- Purpose: a pair lines the slot in a finger's nylon middle segment, and takes a link's pull off the nylon.
- Quantity: 960 a year, eight to a bionic hand.
- Datum: the segment's joint pin; y to the back of the hand, z to the fingertip.
- Joint pin: 2 mm, hardened, at the datum; knurled to 2.05 mm over 3 mm each side of the slot's middle.
- Link pin: 2 mm, hardened, at y −6.1, z 2.7; knurled to 2.05 mm from 1.3 to 2.7 mm off the slot's middle, on the side where it is pressed in. Both pins are fixed in the segment.
- Link: 1.9 mm thick, swings between the two plates, which stand 2.2 mm apart.
- Segment's tongue: 6.8 mm wide over all; it needs at least 1.2 mm of nylon outside each plate. Room from y −8.2 to 2.2 and z −2.5 to 14.3, where the little finger's tip comes down when shut.
- Load on each plate: 90 N at the link pin, and a moment of 450 N mm to hand on to the nylon.
- Dry rooms, sweat from hands.

The tongue leaves (6.8 − 2.2) / 2 − 1.2 = 1.1 mm for each plate, so it has to be thin and hard. Hard-rolled 301 stainless, 0.91 mm thick, is laser-cut and both holes are reamed to 2.02 mm. The holes suit the pins' plain length. The knurls in the brief reach into them and are 0.03 mm too big, so pressing such a pin in can push a plate off its seat and into the slot. The pins' designer is therefore asked to move the knurls into the nylon on the side where the pins go in: 2.1 to 3.3 mm from the slot's middle on the joint pin, and 2.1 to 2.8 mm on the link pin. The plates reach out to 1.1 + 0.91 = 2.01 mm, which leaves 0.09 mm, so each pin is pressed in to a stop. No pin goes in until its knurl is moved.

Round each pin the plate has a radius of 1.75 mm. The weakest section beside a hole is (3.5 − 2.02) × 0.91 = 1.35 mm², and 90 N make 67 MPa there. The pin presses with 90 / (2 × 0.91) = 49 MPa, which would be too much for nylon but is little for this steel.

The moment is the harder part. A tail runs up to y −4.3, z 12, so 450 N mm become about 450 / 12 = 38 N at its end, spread over the edge of the recess. With its radius the tail ends at z 12 + 1.75 = 13.75, which is 0.55 mm short of the little finger's shut tip. A tail up to z 12.5 would bring the force down to 36 N, but leave only 0.05 mm. Nylon from the powder can stray by 0.2 mm or more, so the tip could strike that plate before it is shut. The segment's designer is asked to bring the recess's tail down to z 12 as well, so that its edge stays close to the plate. The outline is a plain belt round the three points. It has no handed feature, so one plate serves both sides.

The part in OpenSCAD (millimetres):

```openscad
// Eye plate. Two of them line a middle segment's slot, and carry the link's pull to the joint pin

$fn = 96;
eps = 0.01;

PIN_FREE = 2.02;  // for a pin's plain length: its knurl belongs in the nylon outside the plate
MIDDLE_EYE = [-6.1, 2.7];
EYE_PLATE_T = 0.91;
EYE_PLATE_R = 1.75;
EYE_PLATE_TAIL = [-4.3, 12];  // the tail stays clear of the little finger's shut tip

// Extrudes a (y, z) sketch from x0 to x1.
module across(x0, x1) {
    translate([x0, 0, 0])
        rotate([90, 0, 90])
            linear_extrude(height = x1 - x0)
                children();
}

module eye_plate_sketch() {
    hull()
        for (p = [[0, 0], MIDDLE_EYE, EYE_PLATE_TAIL])
            translate(p) circle(r = EYE_PLATE_R);
}

difference() {
    across(-EYE_PLATE_T / 2, EYE_PLATE_T / 2)
        eye_plate_sketch();
    across(-EYE_PLATE_T / 2 - eps, EYE_PLATE_T / 2 + eps)
        for (p = [[0, 0], MIDDLE_EYE])
            translate(p) circle(d = PIN_FREE);
}
```
